- 4,000 a year of this frame end, which carries the drive motor and the right ends of two long cutter shafts.
- Datum: inner face; y from the machine's front, z from the desk.
- Motor, inside: 60 mm across, 520 g, 0.8 N m, centred at (71.3, 37.5). Its 14 mm boss at (88.8, 45.0) surrounds the pinion's shaft. Four M4 threads on a 48 mm circle, at 45° to the line through both centres.
- Bushes, 12 mm, flanged inside: (109.93, 53.95), (118.87, 74.05).
- Tenons 5 x 1.2: falling 24° at (100.3, 68.0), (119.9, 59.2), (127.3, 61.1); rising 72° at (102.6, 78.6).
- Bed's M3 nut inside: (125.6, 48.6).
- Thumbwheel hub, 11.4 mm, lowered from above: (80.3, 83.1).
- Mains inlet's terminals pass through round (119, 26), over 20 x 5 mm, with insulated connectors.
- Base: top at z 6.2; 4.5 mm holes 10 mm outside the datum at y 46 and 128.
- Room: y to 141; z to 87 at y 122, 77 at y 139.

The pinion must mesh with a gear on the lower of the two shafts, 23 mm away. Motor and shafts therefore share one plate, and no adjustment is needed. The 14 mm boss seat and the 12 mm bush seats are cut to size after bending. The four motor screws have 4.5 mm clearance holes, so the boss alone sets the mesh.

The plate is 2 mm DC01, laser cut, bent once and zinc plated. Its foot turns outward to the holes in the base, away from the motor, and carries two M4 clinch nuts.

Slots of 5.25 x 1.45 mm take the four tenons, and a 3.6 mm hole the bed's screw. The thumbwheel hub drops into a half-round saddle of 12.2 mm in the top edge.

A window of 31 x 16 mm with 3 mm corners passes the inlet's terminals and their insulated connectors.

The part in FreeCAD (millimetres):

```python
"""Right plate."""

from math import cos, radians, sin
import FreeCAD as App
import Part
from FreeCAD import Vector

DEPTH = 146
INLET_Y = 119
INLET_Z = 26
LUG_S = -18.5
WHEEL_HUB_D = 11.4
PLAY = 0.2
CARD = (90, 54, 0.3)
CENTRES, OVERLAP = 22, 1
MODULE = 1
GEAR_TEETH = 22
PINION_TEETH = 24
BUSH_D = 12
MOTOR_BOSS = 14
MOTOR_OFFSET = 19
MOTOR_PCD = 48
MOTOR_ANGLE = 23
SHEET_T, PLATE_T, BASE_Z = 1.2, 2, 5
BASE_TOP = BASE_Z + SHEET_T
PLATE_FRONT = 34
PLATE_BACK = DEPTH - 7
FOOT_L = 13.5
FOOT_HOLE = 6
RIGHT_FEET = (46, 128)
BED_DROP = OVERLAP + CARD[2] + 0.2
EAR_HOLE = 5.6
TENON_W, TENON_PLAY = 5, 0.25  # tenons in the frame plates locate beds and guards
GUARD_GAP, GUARD_FRONT, GUARD_TENON = 2, -14.5, 13
M3_CLEAR = 3.6
M4_CLEAR = 4.5
M4_CLINCH = 5.4


def feed_plane(x, y, z, tilt):
    """X across the paper, Y the way it runs, Z square to it."""
    return App.Placement(Vector(x, y, z), App.Rotation(Vector(1, 0, 0), -tilt))


def yz(plane, along, above):
    point = plane.multVec(Vector(0, along, above))
    return point.y, point.z


def step(centre, distance, angle):
    return centre[0] + distance * cos(radians(angle)), centre[1] + distance * sin(radians(angle))


TABLE = feed_plane(194, 96, 71.7, 18)
AXIS = 6  # plunger above the table
NIP_TILT = 24
NIP = feed_plane(194, 114.4, 64, NIP_TILT)  # the nip points at the table's back edge
BED_EAR = 16.5  # place of the bed's ear
BED_TENONS = (-14.5, 7)  # and of its tenons
SHIELD_ANGLE, SHIELD_L = 84, 13  # the guard's front: its bend's angle and the length after it

TOP, BOTTOM = yz(NIP, 0, CENTRES / 2), yz(NIP, 0, -CENTRES / 2)
ADJUSTER = yz(TABLE, LUG_S, AXIS)

PINION_AT = step(BOTTOM, -MODULE * (GEAR_TEETH + PINION_TEETH) / 2, MOTOR_ANGLE)
MOTOR_AT = step(PINION_AT, -MOTOR_OFFSET, MOTOR_ANGLE)
MOTOR_SCREWS = [step(MOTOR_AT, MOTOR_PCD / 2, MOTOR_ANGLE + a) for a in range(45, 360, 90)]


def mortises():
    """Places in (y, z) of the tenons of the bed, of its guard's front and of the guard's floor."""
    places = [(along, -BED_DROP - SHEET_T / 2, 0) for along in BED_TENONS]
    # the inner radius of the guard's bend is one thickness
    along, above = step((GUARD_FRONT, GUARD_GAP + 2 * SHEET_T), 1.5 * SHEET_T, -90 - SHIELD_ANGLE)
    along, above = step((along, above), SHIELD_L / 3, 180 - SHIELD_ANGLE)
    places.append((along, above, -SHIELD_ANGLE))
    places.append((GUARD_TENON, GUARD_GAP + SHEET_T / 2, 0))
    return [
        App.Placement(Vector(*yz(NIP, s, h), 0), App.Rotation(Vector(0, 0, 1), angle - NIP_TILT))
        for s, h, angle in places
    ]


PLATE_LOW = BASE_TOP + 2 * PLATE_T
SADDLE = WHEEL_HUB_D / 2 + 5

# the web, in (y, z) of the machine
corners = [(PLATE_FRONT, 58), (122, 85.5), (PLATE_BACK, 74)]
outline = [
    (PLATE_FRONT, PLATE_LOW),
    corners[0],
    (ADJUSTER[0] - SADDLE, ADJUSTER[1]),
    (ADJUSTER[0] + SADDLE, ADJUSTER[1]),
    *corners[1:],
    (PLATE_BACK, PLATE_LOW),
    (PLATE_FRONT, PLATE_LOW),
]
web = Part.Face(Part.makePolygon([Vector(y, z, 0) for y, z in outline]))
web = web.extrude(Vector(0, 0, PLATE_T))
middles = [Vector(y, z, PLATE_T / 2) for y, z in corners]
web = web.makeFillet(5, [
    e for e in web.Edges if any(e.CenterOfMass.distanceToPoint(m) < 0.01 for m in middles)
])

bed_screw = yz(NIP, BED_EAR, -BED_DROP - 2 * SHEET_T - EAR_HOLE)
cutouts = []
for points, d in [
    (MOTOR_SCREWS, M4_CLEAR),
    ([bed_screw], M3_CLEAR),
    ([ADJUSTER], WHEEL_HUB_D + 4 * PLAY),
    ([TOP, BOTTOM], BUSH_D),
    ([PINION_AT], MOTOR_BOSS),
]:
    for y, z in points:
        cutouts.append(Part.makeCylinder(d / 2, PLATE_T, Vector(y, z, 0)))

slot_l, slot_w = TENON_W + TENON_PLAY, SHEET_T + TENON_PLAY
for place in mortises():
    slot = Part.makeBox(slot_l, slot_w, PLATE_T, Vector(-slot_l / 2, -slot_w / 2, 0))
    slot.Placement = place
    cutouts.append(slot)

inlet = Part.makeBox(31, 16, PLATE_T, Vector(INLET_Y - 31 / 2, INLET_Z - 16 / 2, 0))
inlet = inlet.makeFillet(3, [e for e in inlet.Edges if e.BoundBox.ZLength > PLATE_T / 2])
cutouts.append(inlet)  # passes the inlet's terminals

for cutout in cutouts:
    web = web.cut(cutout)

# the foot and its bend; the inner radius is one thickness
bend = (PLATE_LOW, 2 * PLATE_T)
foot_top = 2 * PLATE_T + FOOT_L
outer_start = Vector(PLATE_FRONT, PLATE_LOW, 0)
outer_end = Vector(PLATE_FRONT, BASE_TOP, 2 * PLATE_T)
inner_start = Vector(PLATE_FRONT, BASE_TOP + PLATE_T, 2 * PLATE_T)
inner_end = Vector(PLATE_FRONT, PLATE_LOW, PLATE_T)
profile = Part.Wire([
    Part.Arc(outer_start, Vector(PLATE_FRONT, *step(bend, 2 * PLATE_T, 225)), outer_end).toShape(),
    *Part.makePolygon([
        outer_end,
        Vector(PLATE_FRONT, BASE_TOP, foot_top),
        Vector(PLATE_FRONT, BASE_TOP + PLATE_T, foot_top),
        inner_start,
    ]).Edges,
    Part.Arc(inner_start, Vector(PLATE_FRONT, *step(bend, PLATE_T, 225)), inner_end).toShape(),
    Part.LineSegment(inner_end, outer_start).toShape(),
])
foot = Part.Face(profile).extrude(Vector(PLATE_BACK - PLATE_FRONT, 0, 0))
foot = foot.makeFillet(2, [
    e for e in foot.Edges
    if e.CenterOfMass.z > foot_top - 0.01 and e.BoundBox.YLength > PLATE_T / 2
])
for y in RIGHT_FEET:
    foot = foot.cut(Part.makeCylinder(
        M4_CLINCH / 2, PLATE_T, Vector(y, BASE_TOP, 2 * PLATE_T + FOOT_HOLE), Vector(0, 1, 0)
    ))

result = web.fuse(foot).removeSplitter()
Part.show(result)
```
